- Joins a robot's ring finger to its palm; the finger spreads 15° and curls 78°. Datum: where both axes cross; x toward the thumb, y to the back, z along the finger.
- Spread axis (y): 2 × 6 × 2.3 mm bearings in the palm, inner faces at y -7.05 and 8.05.
- Knuckle axis (x): one such bearing at x 6.4 to 8.7. Opposite, a rope pulley seats at x -8.2, centred on 16.8 mm, with three M1.6 screws.
- A 5 mm ribbon cable passes through the datum.
- Two ends of 0.6 mm rope, 77 N in either one at 10 mm radius, are tensioned separately under 10.4 × 5.6 mm clamps with two M1.6 screws each.
- Link pins, 2 mm: z -22 and -30, links below y -3.4.
- Toothed sector: y 7.3, M1.6 at (x, z) = (-5.7, -20.5) and (-5.7, -27); 0.62 N m.
- 10 a year.

The ribbon needs the point where the axes cross, so no shaft can run through. The spread axis becomes two short 2 mm pins, bonded into a bridge at the back and a tongue at the palm, with the middle left open. The rope's 77 N × 10 mm = 0.77 N m puts at least 44 N on each spread bearing, 17.4 mm apart.

The thumb-side wall is 2.6 mm: 2.3 mm for the bearing and a 0.3 mm lip.

A 3.4 mm thick lever runs back to the link pins. Two 4.6 mm posts on it lift the sector to y 7.3.

The rope ends enter through a hole with a 1 mm rounded mouth. Each lies in a bed 0.45 mm deep, so its clamp squeezes the 0.6 mm rope by a quarter. Under the other clamp its way is deeper and leaves it free, so each end can be tensioned alone.

All this comes from one 6061-T6 block, milled in four set-ups and anodised.

CAD program (build123d, mm):

```python
"""Ring root."""

from collections import namedtuple
from contextlib import contextmanager
from math import acos, sin, tan
from build123d import *

PIN_BOND = 2.01
PIN_PRESS = 2  # for the turned link pins
Bearing = namedtuple("Bearing", "piece d width seat lip land")
SMALL = Bearing("Bearing", 4, 1.2, 3.995, 3.4, 2.7)  # 672, static rating 40 N
LARGE = Bearing("Large bearing", 6, 2.3, 5.995, 5.4, 3.1)  # 692, static rating 98 N
ROOT_BEARING = LARGE._replace(lip=4.5)  # both axes of a finger's root: a stalled grasp puts 55 N on a spread pivot's, 15 N across the fingertip 88 N on a knuckle's
LEAD_IN = 0.3
LAND_H = 0.15
PITCH = {1.6: 0.35, 2: 0.4, 2.5: 0.45, 3: 0.5, 6: 1}
LEFT = -7.8
EDGE = 1
ROPE_WAY = 1.1
ROOT_BED = 0.45
MOUTH_BORE, MOUTH_R = 2.05, 1  # where a rope turns across the finger it goes into a hole with a rounded mouth
MOUTH_D = MOUTH_BORE + 2 * MOUTH_R + 0.15
CLAMP_PITCH = 5
KNUCKLE_SCREWS = [(5.5, -2.5), (5.5, 4.4), (-4.7, -5.6)]
REGISTER_D, REGISTER_X = 16.8, -8.2  # the pulley is centred on a spigot of the root
BRIDGE_Y, BRIDGE_Z, ROOT_WALL, HEEL_Y, HEEL_Z, TONGUE_R = (3.6, 7.3), (-4.6, 6.5), (6.4, 9), (-7.5, -3.7), -8.2, 3
LEVER_T, LEVER_HALF, LEVER_WAIST, ROPE_Z, HEEL_BULGE = 3.4, 6.4, -17.8, -10.3, (5, -9.4)
ROOT_CLAMPS = [(-3.2, ROPE_Z), (3.2, ROPE_Z)]  # the first holds the knuckle rope's opening strand, the second its gripping strand
ROOT_MOUTH, GUIDE_X, GUIDE_HALF = (-0.75, ROPE_Z), -6.2, 2.65  # both strands come in through a guide on the lever's edge
LOW_WAY, FREE_WAY = ROOT_MOUTH[0] - MOUTH_BORE / 2, -0.8  # the floors where a strand passes free under the other one's clamp
LEVER_PINS = {"index": [22], "ring": [22, 30], "little": [15]}
LEVER_WINDOWS = {"index": [(0, -17.8, 4.4)], "middle": [(0.8, -19.5, 3), (0.8, -24.8, 5)]}  # the last leaves a wall round the rocker's bearing
SECTOR_POSTS, MIDDLE_POSTS, POST_D = [(-5.7, -20.5), (-5.7, -27)], [(-4.7, -20.4), (3, -41)], 4.6
COLLAR_D = 3.6
COLLAR_Y = (-7, 8)
ROCKER_AT = (0, -32)
PALM_PLATE_Y = (-9.7, -7.7)
BACK_PLATE_Y = (8.7, 10.7)
X = Vector(1, 0, 0)
Y = Vector(0, 1, 0)
CUT, KEEP = Mode.SUBTRACT, Mode.INTERSECT


def outline(*corners):
    """A face through corners (u, v), or (u, v, radius) where they are rounded."""
    points, ends = [Vector(c[0], c[1]) for c in corners], []
    for k, corner in enumerate(corners):
        p = points[k]
        a, b = (points[k - 1] - p).normalized(), (points[(k + 1) % len(points)] - p).normalized()
        r, half = corner[2] if len(corner) > 2 else 0, acos(a.dot(b)) / 2
        ends.append((p + a * (r / tan(half)), p + (a + b).normalized() * (r / sin(half) - r), p + b * (r / tan(half))) if r else (p,))
    edges = []
    for end, following in zip(ends, ends[1:] + ends[:1]):
        if len(end) > 1:
            edges.append(Edge.make_three_point_arc(*end))
        if (following[0] - end[-1]).length > 1e-6:
            edges.append(Edge.make_line(end[-1], following[0]))
    face = Face(Wire(edges))
    return face if face.normal_at().Z > 0 else -face


def oblong(u, v, radius=0):
    return outline((u[0], v[0], radius), (u[1], v[0], radius), (u[1], v[1], radius), (u[0], v[1], radius))


def discs(d, *centres, mode=Mode.ADD):
    with Locations(*centres):
        Circle(d / 2, mode=mode)


@contextmanager
def along(axis, start, end, mode=Mode.ADD):
    """A sketch, extruded from start to end. Along X it is drawn in (y, z), along Y in (x, z), along Z in (x, y)."""
    low, high = sorted((start, end))
    plane = Plane.YZ.offset(low) if axis is X else Plane.XZ.offset(-high) if axis is Y else Plane.XY.offset(low)
    with BuildSketch(plane) as sketch:
        yield sketch
    extrude(sketch.sketch, high - low, dir=plane.z_dir, mode=mode)


def spot(axis, level, u, v):
    return Vector(level, u, v) if axis is X else Vector(u, level, v) if axis is Y else Vector(u, v, level)


def sink(axis, start, way, profile, centres):
    """Cuts a round hole of this (radius, depth) profile at each centre."""
    face = Plane.XZ * outline((0, 0), *profile, *([(0, profile[-1][1])] if profile[-1][0] else []))
    cutter = Solid.revolve(face, 360, Axis.Z)
    add([Plane(spot(axis, start, *c), z_dir=axis * way) * cutter for c in centres], mode=CUT)


def holes(axis, start, end, d, *centres):
    sink(axis, start, 1 if end > start else -1, [(d / 2, 0), (d / 2, abs(end - start))], centres)


def tapped(axis, start, end, d, *centres):
    """A blind thread, with its tap drill run on by two pitches."""
    depth, core = abs(end - start), (d - PITCH[d]) / 2
    floor = depth + 2 * PITCH[d]
    sink(axis, start, 1 if end > start else -1, [(d / 2, 0), (d / 2, depth), (core, depth), (core, floor), (0, floor + 0.6 * core)], centres)


def seats(axis, start, end, d, *centres, lead=LEAD_IN):
    """A bore with a lead-in, for a bearing or a motor."""
    sink(axis, start, 1 if end > start else -1, [(d / 2 + lead, 0), (d / 2, lead), (d / 2, abs(end - start))], centres)


def bearing_seats(axis, start, end, kind, *centres, depth=None):
    """A seat as deep as the bearing is wide, and the hole through its lip."""
    seats(axis, start, start + (depth or kind.width) * (1 if end > start else -1), kind.seat, *centres)
    holes(axis, start, end, kind.lip, *centres)


def lands(axis, start, way, *centres, kind=SMALL):
    """Raised rings that bear on a bearing's inner ring alone."""
    with along(axis, start, start + way * LAND_H):
        discs(kind.land, *centres)


def rope_mouth(face, floor, way, centre):
    """A counterbore along X from a face down to a floor, and the rounded mouth of the rope's hole in that floor."""
    deep, r = abs(floor - face), MOUTH_BORE / 2
    sink(X, face - way, way, [(MOUTH_D / 2, 0), (MOUTH_D / 2, 1 + deep), (r, 1 + deep, MOUTH_R), (r, 1.5 + deep + MOUTH_R)], [centre])


def guide_outline(play=0):
    """The rope guide on a finger's root, in (y, z)."""
    return oblong(*[(c - GUIDE_HALF - play, c + GUIDE_HALF + play) for c in ROOT_MOUTH])


def clamp_screws(centre, upright):
    return [(centre[0], centre[1] + s * CLAMP_PITCH / 2) if upright else (centre[0] + s * CLAMP_PITCH / 2, centre[1]) for s in (-1, 1)]


finger = "ring"

fixed = finger == "middle"
posts, post_top = {"middle": (MIDDLE_POSTS, BACK_PLATE_Y[0]), "ring": (SECTOR_POSTS, BRIDGE_Y[1])}.get(finger, ([], 0))
tail = {"index": [(2.6, -25.2, 2.9), (-2.6, -25.2, 2.9)], "little": [],
        "ring": [(3, -33.2, 3), (-6.4, -33.2, 3), (-8.4, -28, 3), (-8.4, -19.5, 3)],
        "middle": [(5.7, -43.8, 2.6), (-1, -43.8, 2.6), (-7.4, -21.5, 3)]}[finger]
with BuildPart() as root:
    with along(X, *ROOT_WALL):
        add(outline((BRIDGE_Y[1], BRIDGE_Z[0]), (BRIDGE_Y[1], BRIDGE_Z[1]), (BRIDGE_Y[0], BRIDGE_Z[1]), (HEEL_Y[1] - 0.3, 3.2, 2), (HEEL_Y[1] - 0.3, HEEL_Z), (0, HEEL_Z)))
    with along(X, LEFT, ROOT_WALL[1]):
        add(oblong(BRIDGE_Y, BRIDGE_Z))
        add(oblong((HEEL_Y[0], 0), (HEEL_Z, HEEL_Y[1])))
    with along(Y, *HEEL_Y) as tongue:
        add(outline((LEFT, HEEL_Z), (ROOT_WALL[1], HEEL_Z), (ROOT_WALL[1], HEEL_Y[1]), (TONGUE_R, HEEL_Y[1], 1.6), (TONGUE_R, TONGUE_R, TONGUE_R),
                    (-TONGUE_R, TONGUE_R, TONGUE_R), (-TONGUE_R, HEEL_Y[1], 1.6), (LEFT, HEEL_Y[1])))
    if not fixed:
        with along(Y, HEEL_Y[0], COLLAR_Y[0] + LAND_H, CUT):  # the pivot's bearing stands proud of the palm plate
            add(oblong((-12, 12), (HEEL_Y[1], 12)))
    with along(Y, HEEL_Y[0], 0):  # it takes the clamps' front screws
        add(outline((LEFT, HEEL_Z), (-HEEL_BULGE[0], HEEL_BULGE[1]), HEEL_BULGE, (ROOT_WALL[1], HEEL_Z)))
    with along(Y, -LEVER_T, 0):
        waist = LEVER_WAIST - 0.6 * (not tail)
        add(outline((LEFT, HEEL_Z), (ROOT_WALL[1], HEEL_Z), (LEVER_HALF, waist, 2), *tail, (-LEVER_HALF - 0.9 * bool(posts), waist, 2 * (not posts))))
    with along(X, REGISTER_X, GUIDE_X):
        add(guide_outline())
    # Side by side across the lever, each strand has a shallow bed under its own clamp and a deep way under the other one
    opening, gripping = (ROPE_Z - ROPE_WAY, ROPE_Z), (ROPE_Z, ROPE_Z + ROPE_WAY)
    for floor, across, way in ((-ROOT_BED, (GUIDE_X, 12), (opening[0], gripping[1])), (LOW_WAY, (GUIDE_X, 0), gripping), (FREE_WAY, (0, 12), opening)):
        with along(Y, floor, 0, CUT):
            add(oblong(across, way))
    holes(X, REGISTER_X, GUIDE_X, MOUTH_BORE, ROOT_MOUTH)
    rope_mouth(REGISTER_X, REGISTER_X, 1, ROOT_MOUTH)
    for x, z, d in LEVER_WINDOWS.get(finger, []):
        holes(Y, 0, -LEVER_T, d, (x, z))
    with along(X, -TONGUE_R, TONGUE_R, CUT):  # the ribbon lies over this edge in a fist
        add(outline((HEEL_Y[1], TONGUE_R - EDGE), (HEEL_Y[1], TONGUE_R), (HEEL_Y[1] - EDGE, TONGUE_R)))
    with along(X, REGISTER_X, LEFT):
        add(oblong(BRIDGE_Y, BRIDGE_Z))
        add(oblong((HEEL_Y[0], 0), (HEEL_Z, HEEL_Y[1])))
        Circle(REGISTER_D / 2, mode=KEEP)
    if posts:
        with along(Y, 0, post_top):
            discs(POST_D, *posts)
        tapped(Y, post_top, post_top - 4, 2 if fixed else 1.6, *posts)
    ends = (PALM_PLATE_Y[1], BACK_PLATE_Y[0]) if fixed else COLLAR_Y
    for face, end in zip((HEEL_Y[0], BRIDGE_Y[1]), ends) if fixed else [(BRIDGE_Y[1], COLLAR_Y[1] - LAND_H)]:
        with along(Y, face, end):
            Circle((POST_D if fixed else COLLAR_D) / 2)
    if not fixed:
        lands(Y, COLLAR_Y[0], 1, (0, 0), kind=LARGE)
        lands(Y, COLLAR_Y[1], -1, (0, 0), kind=LARGE)
    holes(Y, *ends, 2 if fixed else PIN_BOND, (0, 0))
    bearing_seats(X, *ROOT_WALL, ROOT_BEARING, (0, 0))
    tapped(X, REGISTER_X, REGISTER_X + 3.5, 1.6, *KNUCKLE_SCREWS)
    rear, front = zip(*[clamp_screws(c, True) for c in ROOT_CLAMPS])
    holes(Y, 0, -LEVER_T, 1.6, *rear)
    tapped(Y, 0, -LEVER_T, 1.6, *front)
    if fixed:
        bearing_seats(Y, -LEVER_T, 0, ROOT_BEARING, ROCKER_AT)
    else:
        holes(Y, 0, -LEVER_T, PIN_PRESS, *[(0, -arm) for arm in LEVER_PINS[finger]])

result = root.part
```
